- Closes a small gearbox, bears the wheel's shaft and holds the outer end of a gear pin. Pupils take it off in class.
- Datum: shaft axis, x forward, y across, z outboard, mm.
- It meets the case at z = 8. The case's outline there is x -12 to 30 and 22.5 high, corner radii 4.5 at the rear and 2.5 in front, wall 1.3.
- On the case: pegs 1.6 across and 2 long at (-8.7, ±7.9), and pilot holes at (20.5, ±7.4), with floors at z = 0.9, for 2.2 x 9.5 tapping screws.
- Shaft: 5.4 across, 39 N radial at worst.
- Pin: 2 across at x = 11.25, ending at z = 14.9.
- Gears: on the pin 16 across from z = 8 to 10, then 8.7 across to 13; on the shaft 16 across from 10.6 to 13.
- The wheel's hub begins at z = 17.3.
- Decks 22.5 apart, with holes 4 x 1.8 deep at x = -4.5 and 24.5, z = 8.
- 2,000 a year, greased inside.

The cover is a shallow lid with a bearing in it. I mould it in ABS, 8 deep with 1.3 walls, so its face at z = 16 stays 1.3 clear of the wheel's hub.

The shaft runs directly in the plastic. A boss reaches in to z = 13.2, which makes the bore 2.8 long, and 2.5 of it bears, past the 0.3 lead-in: 39 / (5.4 x 2.5) = 2.9 MPa, low enough without a bush. It leaves 0.2 of end play over the gears. The pin's socket ends at 15.1, just past the pin.

The screw heads sit on z = 11, sunk in 4.6 wells. A 9.5 screw then bites 6.5 into the case and ends 0.6 above its floor. The screw bosses pass the gear on the pin with about 0.6 to spare.

The peg holes have 0.15 play, so with the gearbox out of the robot the lid lifts off by hand once two screws are out. Its halves of the deck dowels are moulded on the parting face. They lock the lid between the decks, so pupils first take off the wheel and the upper deck, and lift the gearbox out. The outer edge is rounded to 1.

CAD program (FreeCAD, mm):

```python
"""Gear cover. The outboard half."""

import math

import FreeCAD as App
import Part
from FreeCAD import Vector

DRAFT = 0.6
SLOPE = math.tan(math.radians(DRAFT))
LEAD_IN = 0.3
MODULE = 0.5
THIRD_TEETH = (30, 15)
OUTPUT_TEETH = 30
PIN_X = MODULE * (THIRD_TEETH[1] + OUTPUT_TEETH) / 2
THIRD_Z = 8
GEAR_L = 5
END_PLAY = 0.2
PIN_D = 2
PIN_SEAT_PLAY = 0.03
JOURNAL_PLAY = 0.12
SHAFT_D = 5.4
SCREW_HOLE_D = 2.4
BOX_REAR = -12
BOX_FRONT = 30
BOX_H = 22.5
BOX_T = 16
BOX_REAR_R, BOX_FRONT_R, BOX_EDGE_R = 4.5, 2.5, 1
SPLIT, WALL, FLOOR, COVE_R = 8, 1.3, 0.9, 0.5
PIN_BOSS_D = 4.4
SHAFT_BOSS_D = 8.4
CASE_SCREWS = [(20.5, side * 7.4) for side in (-1, 1)]
SCREW_BOSS_D, SCREW_SEAT_Z, SCREW_SEAT_D = 6.6, 11, 4.6
PEGS = [(-8.7, side * 7.9) for side in (-1, 1)]  # they locate the cover
POST_D = 3.8
PEG_D = 1.6
PEG_PLAY = 0.15
PEG_HOLE_L = 3
DOWELS_X, DOWEL_L = (-4.5, 24.5), 1.6  # two dowels into each deck set track, toe and camber; they are moulded half on the case and half on the cover
DOWEL_HOLE_D = 4
DOWEL_PLAY = 0.15


def gearbox_outline(z, inset=0):
    x0, x1, y = BOX_REAR + inset, BOX_FRONT - inset, BOX_H / 2 - inset
    rear, front = BOX_REAR_R - inset, BOX_FRONT_R - inset
    up = Vector(0, 0, 1)
    return Part.Wire([
        Part.makeLine(Vector(x0 + rear, -y, z), Vector(x1 - front, -y, z)),
        Part.makeCircle(front, Vector(x1 - front, -y + front, z), up, 270, 360),
        Part.makeLine(Vector(x1, -y + front, z), Vector(x1, y - front, z)),
        Part.makeCircle(front, Vector(x1 - front, y - front, z), up, 0, 90),
        Part.makeLine(Vector(x1 - front, y, z), Vector(x0 + rear, y, z)),
        Part.makeCircle(rear, Vector(x0 + rear, y - rear, z), up, 90, 180),
        Part.makeLine(Vector(x0, y - rear, z), Vector(x0, -y + rear, z)),
        Part.makeCircle(rear, Vector(x0 + rear, -y + rear, z), up, 180, 270),
    ])


def drafted_block(inset, top, radius):
    """A drafted block on the split plane, with its top edges rounded."""
    block = Part.makeLoft([gearbox_outline(SPLIT, inset),
                           gearbox_outline(top, inset + (top - SPLIT) * SLOPE)], True, True)
    return block.makeFillet(radius, [e for e in block.Edges if abs(e.CenterOfMass.z - top) < 0.01])


def drafted(diameter, height):
    """The diameter at the far end of a moulded boss or hole."""
    return diameter - 2 * height * SLOPE


def boss_feet(half, floor):
    """The edges at which free-standing bosses meet a case half's floor."""
    return [e for e in half.Edges if isinstance(e.Curve, Part.Circle)
            and len(e.Vertexes) == 1 and abs(e.Curve.Center.z - floor) < 1e-6]


def half_dowels():
    """They run right across a case half, whose room is cut afterwards."""
    length = BOX_H + 2 * DOWEL_L
    dowels = []
    for x in DOWELS_X:
        dowel = Part.makeCylinder((DOWEL_HOLE_D - DOWEL_PLAY) / 2, length,
                                  Vector(x, -length / 2, SPLIT), Vector(0, 1, 0))
        dowel = dowel.makeChamfer(LEAD_IN, [e for e in dowel.Edges if isinstance(e.Curve, Part.Circle)])
        upper = Part.makeBox(2 * DOWEL_HOLE_D, length + 2, DOWEL_HOLE_D,
                             Vector(x - DOWEL_HOLE_D, -length / 2 - 1, SPLIT))
        dowels.append(dowel.common(upper))
    return dowels


ceiling, boss_z = BOX_T - WALL, THIRD_Z + GEAR_L + END_PLAY
part = drafted_block(0, BOX_T, BOX_EDGE_R)
part = part.fuse(half_dowels()).removeSplitter()
part = part.cut(drafted_block(WALL, ceiling, COVE_R))

bosses = []
for places, diameter, foot in ((CASE_SCREWS, SCREW_BOSS_D, SPLIT), (PEGS, POST_D, SPLIT),
                               ([(0, 0)], SHAFT_BOSS_D, boss_z), ([(PIN_X, 0)], PIN_BOSS_D, boss_z)):
    for x, y in places:
        bosses.append(Part.makeCone(drafted(diameter, ceiling - foot) / 2, diameter / 2,
                                    ceiling - foot, Vector(x, y, foot)))
part = part.fuse(bosses).removeSplitter()
part = part.makeFillet(COVE_R, boss_feet(part, ceiling))

part = part.cut([
    Part.makeCylinder((SHAFT_D + JOURNAL_PLAY) / 2, BOX_T - SPLIT + 1, Vector(0, 0, SPLIT)),
    Part.makeCylinder((PIN_D + PIN_SEAT_PLAY) / 2, BOX_T - SPLIT, Vector(PIN_X, 0, SPLIT - FLOOR)),
])
mouths = [e for e in part.Edges if isinstance(e.Curve, Part.Circle) and abs(e.Curve.Center.z - boss_z) < 1e-6]
part = part.makeChamfer(LEAD_IN, [e for e in mouths if e.Curve.Radius < PIN_D / 2 + 0.1
                                  or abs(e.Curve.Radius - (SHAFT_D + JOURNAL_PLAY) / 2) < 1e-6])

holes = []
for x, y in PEGS:
    holes.append(Part.makeCylinder((PEG_D + PEG_PLAY) / 2, PEG_HOLE_L, Vector(x, y, SPLIT)))
for x, y in CASE_SCREWS:
    holes.append(Part.makeCylinder(SCREW_HOLE_D / 2, SCREW_SEAT_Z - SPLIT, Vector(x, y, SPLIT)))
    holes.append(Part.makeCone(drafted(SCREW_SEAT_D, BOX_T - SCREW_SEAT_Z) / 2, SCREW_SEAT_D / 2,
                               BOX_T - SCREW_SEAT_Z, Vector(x, y, SCREW_SEAT_Z)))
part = part.cut(holes).removeSplitter()

result = part
Part.show(result)
```
